- Joins a hip bracket to the end of a frame's cross beam, one at each end; 20 a year.
- The beam is a 25 × 40 mm box tube with a 1.5 mm wall, 40 upright. Its end face and its axis are the datum.
- Two M5 bolts cross the tube fore and aft at mid-height, 13 and 37 mm in from its end.
- The bracket's flat inner plate lies 12 mm outside the tube's end.
- Two M4 button heads, 7.6 mm across, stand on that plate's inner face, 25 mm above the beam's axis, one 13 ahead and one 13 behind. Their holes are 4.5 mm.
- Three M5 screws come through the bracket, each inside a hollow spigot that stands 4 mm proud of the plate. From the beam's axis: a 10 mm spigot 25 ahead and 12 below; 8 mm spigots 20 behind, 14 above and 14 below.
- The bracket's load is 105 N m in the plane of its plate, and 1.75 kN upward in line with the beam's axis. The spigots are to take both, not the screws' friction.
- Left and right brackets are mirror images.

A solid plug in the tube with a flat head outside does this in one piece, milled from 6061 from both sides.

The tongue is 21.7 × 36.7 mm, 0.3 mm under the tube's bore each way, and 46 mm long to take both bolts. The head is 12 mm thick and 61 × 41 mm, set 3.5 mm forward to cover the spigots. At 42 mm high its top edge would pass only 0.2 mm under the bracket's two button heads, which can sit 0.25 mm low in their holes. 41 mm leaves at least 0.45 mm there, and 2.5 mm of metal above and below the rear seats.

Each spigot gets a seat 4.5 mm deep with an M5 thread below it. With 45 mm between the front and rear seats, 105 N m is about 2.3 kN. The upward pull adds 0.8 kN, which makes 78 MPa on the 10 × 4 mm of the front one. A fourth seat, 12 mm above the axis, lets the same block serve left and right.

Two 17 × 12 mm pockets run right through to save mass. The 8 mm web between them carries the cross bolts.

CAD program (CadQuery, mm):

```python
"""Corner block."""

import cadquery as cq

FITTED = 5.1  # hole for an M5 bolt that works in shear
UPRIGHT_X = 165
TUBE = 25
TUBE_WALL = 1.5
BEAM_H = 40
BASE_BEAM_BOLTS = [(-20, -20), (4, -20)]
CORNER_T, TONGUE_L, TONGUE_PLAY = 12, 46, 0.3
CORNER_HEAD, CORNER_AHEAD = (61, 41, 6), 3.5  # its size and corners; its middle lies ahead of the beam's axis
CORNER_POCKET, CORNER_POCKETS = (17, 12, 5.5), [(0, -10), (0, 10)]
HIP_FIXED = 3  # thickness of the bracket's inner plate
HIP_X = 197
GUIDE_R = 25
GUIDE_Z = -12
CORNER_SCREWS = [(-GUIDE_R, GUIDE_Z), (20, -14), (20, 14)]  # from the beam's axis
CORNER_DOWELS, CORNER_DOWEL_DEEP = (10, 8, 8), 4  # round each screw, a hollow spigot goes through the bracket's inner plate and so far into the block
BASE_BEAM_L = 2 * (HIP_X - HIP_FIXED - CORNER_T)
TONGUE = (TUBE - 2 * TUBE_WALL - TONGUE_PLAY, BEAM_H - 2 * TUBE_WALL - TONGUE_PLAY)
CORNER_SEATS = [*zip(CORNER_SCREWS, CORNER_DOWELS), ((-GUIDE_R, -GUIDE_Z), CORNER_DOWELS[0])]  # one more, so that it serves left and right
CORNER_SEAT_DEEP = CORNER_DOWEL_DEEP + 0.5
TONGUE_BOLTS = [UPRIGHT_X + x - BASE_BEAM_L / 2 for x, _ in BASE_BEAM_BOLTS]


def corner_pockets():
    length, width, radius = CORNER_POCKET
    return (
        cq.Workplane("XY")
        .workplane(offset=-TONGUE_L)
        .pushPoints(CORNER_POCKETS)
        .rect(length, width)
        .extrude(TONGUE_L + CORNER_T)
        .edges("|Z")
        .fillet(radius)
    )


def make_corner_block():
    """Its tongue is bolted in the base beam, and its head carries the hip bracket on three bored seats.

    z = 0 is the tube's end face, and z points out along the beam's axis; on the left, y is up and -x ahead.
    """
    length, width, radius = CORNER_HEAD
    block = (
        cq.Workplane("XY")
        .center(-CORNER_AHEAD, 0)
        .rect(length, width)
        .extrude(CORNER_T)
        .edges("|Z")
        .fillet(radius)
    )
    for spot, d in CORNER_SEATS:
        block = (
            block.faces(">Z")
            .workplane(origin=(0, 0, CORNER_T))
            .pushPoints([spot])
            .cboreHole(5, d, CORNER_SEAT_DEEP)  # M5
        )
    tongue = cq.Workplane("XY").rect(*TONGUE).extrude(-TONGUE_L).edges("|Z").fillet(2)
    bolts = (
        cq.Workplane("YZ")
        .pushPoints([(0, z) for z in TONGUE_BOLTS])
        .circle(FITTED / 2)
        .extrude(TUBE, both=True)
    )
    return block.union(tongue).cut(corner_pockets()).cut(bolts)


result = make_corner_block()
```
